A satellite receiver stands on a short mast above one arm of a quadcopter, and this piece fixes the mast to the arm. The arm is a level eight-sided tube, 34 mm across its main flats with its corners cut by 8 mm and the eight edges that result rounded to a radius of 7 mm, and 93 mm of its length is free. A separate strap closes round its lower half and pulls up with two M3 screws, 24 mm to each side of the tube's axis, stopping 1 mm below that axis. The mast is a 12 x 10 mm tube that starts 19.5 mm above the axis. Crews knock the receiver: allow 50 N sideways, 71 mm above the mast's lower end. It must not turn, since the receiver holds a compass, and that also bars magnetic material nearby. The yearly need is 100.

The compass and the odd shape both point to printed PA12.

The piece is half a band, 16 mm long and 2.5 mm thick, that follows the tube's flats, so it cannot turn round the arm. It ends 1 mm above the tube's axis. With the strap's own 1 mm that leaves a gap of 2 mm, and the screws grip the tube before the halves meet. The ears are 5 mm thick.

The mast stands in a boss 15.4 mm across and 13.5 mm deep, with a 12.3 mm bore for glue. A knock of 50 N bends the boss's base with 3.6 N m. The ring alone would see 17 MPa. A 9.7 mm spigot, which reaches 22 mm up inside the mast, takes a share of it, and 3 mm gussets lead the load out to the band.

The part in FreeCAD (millimetres):

```python
"""Mast foot."""

import math
import FreeCAD as App
import Part
from FreeCAD import Vector

M3_CLEAR = 3.4
LEAD_IN = 0.5
PRINT_PLAY = 0.3
ROOT_AF = 34
ROOT_CORNER = 8
ROOT_ROUND = 7
MAST_D = 12
MAST_BAND = 16
MAST_WALL = 2.5
MAST_SCREW_Y = 24
MAST_BOSS = 33
MAST_Z = ROOT_AF / 2 + MAST_WALL


def octagon(across, corner, radius, length, grow=0):
    """A square with its corners cut, grown all round."""
    far = across / 2 + grow
    near = across / 2 - corner + grow * math.tan(math.pi / 8)
    points = [(far, -near), (far, near), (near, far), (-near, far), (-far, near), (-far, -near), (-near, -far), (near, -far)]
    corners = [Vector(-length / 2, y, z) for y, z in points]
    bar = Part.Face(Part.makePolygon(corners + corners[:1])).extrude(Vector(length, 0, 0))
    return bar.makeFillet(radius + grow, [e for e in bar.Edges if e.BoundBox.XLength > length / 2])


def root_section(length, grow=0):
    return octagon(ROOT_AF, ROOT_CORNER, ROOT_ROUND, length, grow)


def seat(d, depth, top, lead_in=LEAD_IN):
    """A bore with its lead-in, down from z = top."""
    bore = Part.makeCylinder(d / 2, depth, Vector(0, 0, top - depth))
    return bore.fuse(Part.makeCone(d / 2, d / 2 + lead_in, lead_in, Vector(0, 0, top - lead_in)))


MAST_GAP, MAST_EAR, MAST_BORE, MAST_SPIGOT = 1, 5, MAST_D - 2, 22
MAST_SPIGOT_R = (MAST_BORE - PRINT_PLAY) / 2


def mast_band():
    """The upper half of a band round the root tube."""
    band = root_section(MAST_BAND, MAST_WALL)
    band = band.cut(Part.makeBox(100, 100, 100, Vector(-50, -50, MAST_GAP - 100)))
    r, y, z = 11 / 2, MAST_SCREW_Y, MAST_GAP
    slot = Part.Wire([
        Part.LineSegment(Vector(r, -y, z), Vector(r, y, z)).toShape(),
        Part.Arc(Vector(r, y, z), Vector(0, y + r, z), Vector(-r, y, z)).toShape(),
        Part.LineSegment(Vector(-r, y, z), Vector(-r, -y, z)).toShape(),
        Part.Arc(Vector(-r, -y, z), Vector(0, -y - r, z), Vector(r, -y, z)).toShape(),
    ])
    band = band.fuse(Part.Face(slot).extrude(Vector(0, 0, MAST_EAR))).removeSplitter()
    band = band.cut(root_section(2 * MAST_BAND))
    for screw_y in (MAST_SCREW_Y, -MAST_SCREW_Y):
        band = band.cut(Part.makeCylinder(M3_CLEAR / 2, 10, Vector(0, screw_y, 0)))
    return band


foot = mast_band()
boss = Part.makeCylinder(MAST_D / 2 + 1.7, MAST_BOSS - MAST_Z + 1, Vector(0, 0, MAST_Z - 1))
gusset = [(MAST_D / 2, MAST_BOSS - 4), (ROOT_AF / 2, MAST_Z - 6), (MAST_D / 2, MAST_Z - 1)]
corners = [Vector(-1.5, y, z) for y, z in gusset + [(-y, z) for y, z in reversed(gusset)]]
web = Part.Face(Part.makePolygon(corners + corners[:1])).extrude(Vector(3, 0, 0))
foot = foot.fuse(boss).fuse(web).removeSplitter()
foot = foot.cut(root_section(2 * MAST_BAND))
foot = foot.cut(seat(MAST_D + PRINT_PLAY, MAST_BOSS - MAST_Z, MAST_BOSS))

# a spigot in the mast shares a knock with the boss
spigot = Part.makeCylinder(MAST_SPIGOT_R, MAST_SPIGOT - 1, Vector(0, 0, MAST_Z))
spigot = spigot.fuse(Part.makeCone(MAST_SPIGOT_R, MAST_SPIGOT_R - 1, 1, Vector(0, 0, MAST_Z + MAST_SPIGOT - 1)))
foot = foot.fuse(spigot).removeSplitter()

result = foot
Part.show(result)
```
